A canister for kitchen slurry is shut by a lid that turns 30 degrees, and this ring on its rim has to hold that lid down. The lid's six lugs are the corners of a hexagon 167 mm across its flats, trimmed to 91.2 mm radius and about 3 mm thick; shut, they lie 0.3 mm under the ring. The lid's flat rim covers the ring's top, 4.7 mm above the lugs. The canister is polypropylene, with a rim from 93.2 to 95.6 mm radius that is to be joined for good and tightly, 2 mm deep. Pressure lifts the lid with 465 N. A hand may push with 200 N at 96 mm radius against the ends of travel, while the other hand steadies the canister. Volume: 30,000 a year.

To spin weld to the canister, the ring must be polypropylene too. It is moulded 4.4 mm thick.

Its opening combines an 87.2 mm radius circle with a hexagon 0.4 mm larger than the lid's on every side, turned 30 degrees. The lugs drop through the corners and turn under lips that overlap them by 4 mm. Each lip carries 465 / 6 = 78 N. Above the weld 2.4 mm of thickness remains; with a 5.2 mm lever over 40 mm of width, that is about 10 MPa, a third of the material's strength.

The weld groove bellies out on both sides to trap flash, with sloped edges that strip off the core.

Six stops, 3 mm deep, hang below and end the travel both ways. A 200 N push gives 19 N m; because the lugs' flanks meet them at a slant, that is up to about 100 N on each. A rounded tab reaches 9.5 mm past the 205 mm rim, for the thumb that holds the canister.

The part in CadQuery (millimetres):

```python
"""Lock ring."""

from math import acos, cos, hypot, radians, sin
import cadquery as cq

DRAFT = 1
WALL = 2.4  # of the mouldings
TRAP_H, LOCK_RING_Z, LOCK_RING_T = 173, 171, 4.4
FLASH_W, FLASH_Z, FLASH_LIP = (0.55, 0.8), 0.7, 0.3  # the lock ring's groove bellies out on both sides and traps the flash
TRAP = [(0, 0), (72.4, 0, 14), (74.2, 96, 10), (87.8, 135, 20), (88.5, 163.5, 1), (95.4, 164, 3), (95.6, TRAP_H)]
LOCK_RING_R, LOCK_RING_BORE_R, TAB_AT = 102.5, 87.2, -32
LID_OPEN = 30
LID_LUGS, LID_LUG_R, LID_LUG_FLAT = 6, 91.2, 83.5  # the lugs are the corners of a hexagon, which two slides can form


def weld_seam():
    """The trap's rim and its flash, as they lie in the lock ring after welding."""
    near, far, belly = TRAP[-1][0] - WALL, TRAP[-1][0], LOCK_RING_Z + FLASH_Z
    return (
        cq.Workplane("XZ", origin=(0, 0, -LOCK_RING_Z))
        .polyline([
            (near - FLASH_LIP, LOCK_RING_Z),
            (near - FLASH_W[0], belly),
            (near, TRAP_H),
            (far, TRAP_H),
            (far + FLASH_W[1], belly),
            (far + FLASH_LIP, LOCK_RING_Z),
        ])
        .close()
        .revolve(360, (0, 0), (0, 1))
    )


def lid_lugs(grow=0):
    flats = 2 * (LID_LUG_FLAT + grow)
    return (
        cq.Workplane("XY")
        .polygon(LID_LUGS, flats / cos(radians(180 / LID_LUGS)))
        .extrude(LOCK_RING_T)
        .intersect(cq.Workplane("XY").circle(LID_LUG_R + grow).extrude(LOCK_RING_T))
        .rotate((0, 0, 0), (0, 0, 1), 180 / LID_LUGS)
    )


def lid_stops():
    """The lugs' flanks meet these when shut and when free."""
    r, width = LID_LUG_R - 0.6, 3
    beside = acos((LID_LUG_FLAT + width / 2) / r) - radians(LID_OPEN / 2)  # from a stop's middle to its ends
    return (
        cq.Workplane("XY")
        .polarArray(r * cos(beside), LID_OPEN / 2, 360, LID_LUGS)
        .slot2D(2 * r * sin(beside) + width, width, 90)
        .extrude(-3, taper=DRAFT)
    )


# a thumb holds the trap here while the lid is turned
tab = (
    cq.Workplane("XY", origin=(LOCK_RING_R - 1, 0, 0))
    .polyline([(-4, -19), (15, 0), (-4, 19)])
    .close()
    .extrude(LOCK_RING_T)
    .edges("|Z and >X")
    .fillet(11)
    .rotate((0, 0, 0), (0, 0, 1), TAB_AT)
)

ring = (
    cq.Workplane("XY")
    .circle(LOCK_RING_R)
    .extrude(LOCK_RING_T)
    .union(tab)
    .edges("|Z")
    .filter(lambda e: abs(hypot(e.Center().x, e.Center().y) - LOCK_RING_R) < 0.1 and e.Center().y < -1)
    .fillet(8)
    .cut(cq.Workplane("XY").circle(LOCK_RING_BORE_R).extrude(LOCK_RING_T))
    .cut(lid_lugs(0.4).rotate((0, 0, 0), (0, 0, 1), LID_OPEN))  # the lid's lugs pass here
    .cut(weld_seam())
    .union(lid_stops())
)

result = ring
```
